In a tilt lock, a thrust bearing (12 mm outside, 6 mm bore) presses on one side of this part, and the other side grips an anodised aluminium tongue. The tongue touches in a ring from 10 to 13 mm radius about the pivot. The clamp force is 800 N, and a slipping tongue drags on the part with 1.4 N m. It must not turn with the tongue, or it would undo the lock screw. It stands in a fork's slot whose floor is 13.05 mm below the pivot and, being cut in a round fork, 23 to 26 mm wide; 3.2 mm of the slot's width is free for it. The lock's 6 mm shank passes through. The tongue's rim has angle ticks that need fixed marks level with the pivot. Quantity: 300 a year.

Its shape does the locking. Above the pivot it is a half disc of 13 mm radius, matching the tongue. Below, it is a 26 x 13 mm rectangle whose flat foot stands 0.05 mm off the slot's floor. If the tongue drags it round, the foot meets the outer edge of the floor after about a quarter of a degree, with 1400 / 12.9 = 109 N.

It is free-cutting brass, milled to shape and nickel-plated against saline, a different metal from the tongue it rubs on. At 3 mm thick it keeps 0.2 mm of play in the slot, so it slides freely until clamped.

The 6.2 mm hole clears the shank, leaving the bearing to press the plate squarely. Two ticks across the rim, on opposite sides at pivot height, are the marks for the tilt scale.

The model, in FreeCAD:

```python
"""Friction plate."""

import FreeCAD as App
import Part
from FreeCAD import Vector

TONGUE_W = 26
TONGUE_T = 8
FRICTION_T = 3
SHANK_D = 6
ANGLE_DIAL = (0.794, 0.15, 72, [2.3, 1.1, 1.7, 1.1, 1.7, 1.1])  # the tongue's 5 degree ticks: groove, depth, count to a turn, lengths; the marks here share the first two
TONGUE_FACE = -TONGUE_T / 2
OUT = Vector(0, -1, 0)


def flutes(d, groove, depth, length):
    """Two round-bottomed grooves in a rim, on opposite sides."""
    r = (d + groove) / 2 - depth
    return [
        Part.makeCylinder(groove / 2, length, Vector(x, TONGUE_FACE, 0), OUT)
        for x in (-r, r)
    ]


left = Vector(-TONGUE_W / 2, TONGUE_FACE, 0)
top = Vector(0, TONGUE_FACE, TONGUE_W / 2)
right = Vector(TONGUE_W / 2, TONGUE_FACE, 0)
bottom_right = Vector(TONGUE_W / 2, TONGUE_FACE, -TONGUE_W / 2)
bottom_left = Vector(-TONGUE_W / 2, TONGUE_FACE, -TONGUE_W / 2)

outline = Part.Wire([
    Part.Arc(left, top, right).toShape(),
    Part.LineSegment(right, bottom_right).toShape(),
    Part.LineSegment(bottom_right, bottom_left).toShape(),
    Part.LineSegment(bottom_left, left).toShape(),
])
plate = Part.Face(outline).extrude(OUT * FRICTION_T)
bore = Part.makeCylinder((SHANK_D + 0.2) / 2, FRICTION_T, Vector(0, TONGUE_FACE, 0), OUT)
plate = plate.cut([bore] + flutes(TONGUE_W, *ANGLE_DIAL[:2], FRICTION_T)).removeSplitter()

result = plate
Part.show(result)
```
